- Two of these hold a finned heat sink upright in front of a case's back panel, one at each side edge. 6,000 a year.
- Datum: midway between the sink's two M4 screws on that side, on the rear face of the sink's plate.
- Screws: 168 mm apart vertically, driven from the front. The sink is 180 mm high.
- The sink's plate ends 6 mm outboard of the screws. Its outermost fin begins 9.5 mm inboard, and the fins reach 45 mm back.
- Back panel: 48.8 mm behind the datum. It has two 4 mm pegs, 0.7 mm high, 16.5 mm inboard and 140 mm apart vertically.
- Below, the rear flange of the case's base stands against the panel, 2 mm thick. Its top edge is 92 mm below the datum, and the panel goes on from behind with the brackets already welded to it.
- Air must rise freely between the fins.
- The sink is earthed through this part.
- The sink with its switches weighs about 2 kg; a hard set-down triples that, so each side bears 30 N, about 55 mm in front of the panel.
- The sink runs an estimated 52 K above the air around it.

Upright webs suit both the air and the load. The web stands beside the outermost fin, 1.4 mm from its root, and doesn't cross the rising air. The weight acts along its 182 mm height, so 1.2 mm sheet is ample: 30 x 55 / 6,620 = 0.2 MPa.

The section is a Z. The ear in front lies behind the sink's edge and holds two pressed-in M4 nuts, so the screws need no spanner behind. The foot turns the other way, behind the fins, and stays 2.6 mm clear of their tips. Nothing of the bracket stands in front of the foot, so a welding electrode reaches it straight on. Two 4.2 mm holes drop over the panel's pegs and set the position.

The bracket ends 91 mm below the datum, which leaves 1 mm over the top edge of the base's flange. At 184 mm high it would end right on that edge, and a flange bent slightly too high would keep the panel from going on. The upper end is as short, since the part is turned half round for the other side.

Both sides use the same part, turned half round. It is laser-cut from DC01, bent and coated with the body; the contact faces at the screws are masked, so that they earth the sink.

CAD program (FreeCAD, mm):

```python
"""Sink bracket. A Z from the back panel to an ear of the heat sink. Origin: between its screws, on the ear's front face. Drawn lying down: y is up in the case, z points to the front."""

import FreeCAD as App
import Part
from FreeCAD import Vector

CLINCH = {3: (4.2, 6.3, 1.5), 4: (5.4, 7.9, 2), 5: (6.4, 8.7, 2), 6: (8.7, 11, 4)}  # shank, body, height
DEPTH = 150
SHEET = 1.2
BACK = DEPTH - SHEET
FLANGE = 15
CORNER_R = 3
PEG_HOLE = 4.2
PEG_PITCH = 140
PEG_INSET = 9
SINK_Y = 92
SINK_L = 180
SINK_BASE = 8
SINK_SCREWS = (132, 168)
SINK_WEB, SINK_LIP = 7.5, 6.5  # from the screws to the bracket's web and to its edge


def free_corners(strip, t):
    """The edges through the thickness at both ends of a folded strip."""
    return [edge for edge in strip.Edges if abs(edge.Length - t) < 1e-4]


def bends(strip):
    """The edges along the web, where the sheet is bent."""
    return [
        edge
        for edge in strip.Edges
        if abs(edge.CenterOfMass.y) < 1e-4 and abs(edge.CenterOfMass.x + SINK_WEB) < SHEET
    ]


def is_outside(edge):
    """Whether an edge of the web is on the outside of its bend."""
    return edge.CenterOfMass.z > -SHEET / 2 or edge.CenterOfMass.z < -foot


foot = BACK - SINK_Y - SINK_BASE - SHEET / 2
half = SHEET / 2
end = SINK_L / 2 + 1  # leaves 1 over the flange of the case's base
outline = [
    (SINK_LIP, 0),
    (-SINK_WEB - half, 0),
    (-SINK_WEB - half, -foot + half),
    (-SINK_WEB - FLANGE, -foot + half),
    (-SINK_WEB - FLANGE, -foot - half),
    (-SINK_WEB + half, -foot - half),
    (-SINK_WEB + half, -SHEET),
    (SINK_LIP, -SHEET),
]
zed = Part.Face(Part.makePolygon([Vector(x, -end, z) for x, z in outline + outline[:1]]))
bracket = zed.extrude(Vector(0, 2 * end, 0))

# bent at inside radius SHEET
bracket = bracket.makeFillet(SHEET, [edge for edge in bends(bracket) if not is_outside(edge)])
bracket = bracket.makeFillet(2 * SHEET, [edge for edge in bends(bracket) if is_outside(edge)])
bracket = bracket.makeFillet(CORNER_R, free_corners(bracket, SHEET))

holes = []
for side in (-1, 1):
    screw = Vector(0, side * SINK_SCREWS[1] / 2, -DEPTH)
    holes.append(Part.makeCylinder(CLINCH[4][0] / 2, 2 * DEPTH, screw))
    peg = Vector(-SINK_WEB - PEG_INSET, side * PEG_PITCH / 2, -DEPTH)
    holes.append(Part.makeCylinder(PEG_HOLE / 2, 2 * DEPTH, peg))

result = bracket.cut(holes)
Part.show(result)
```
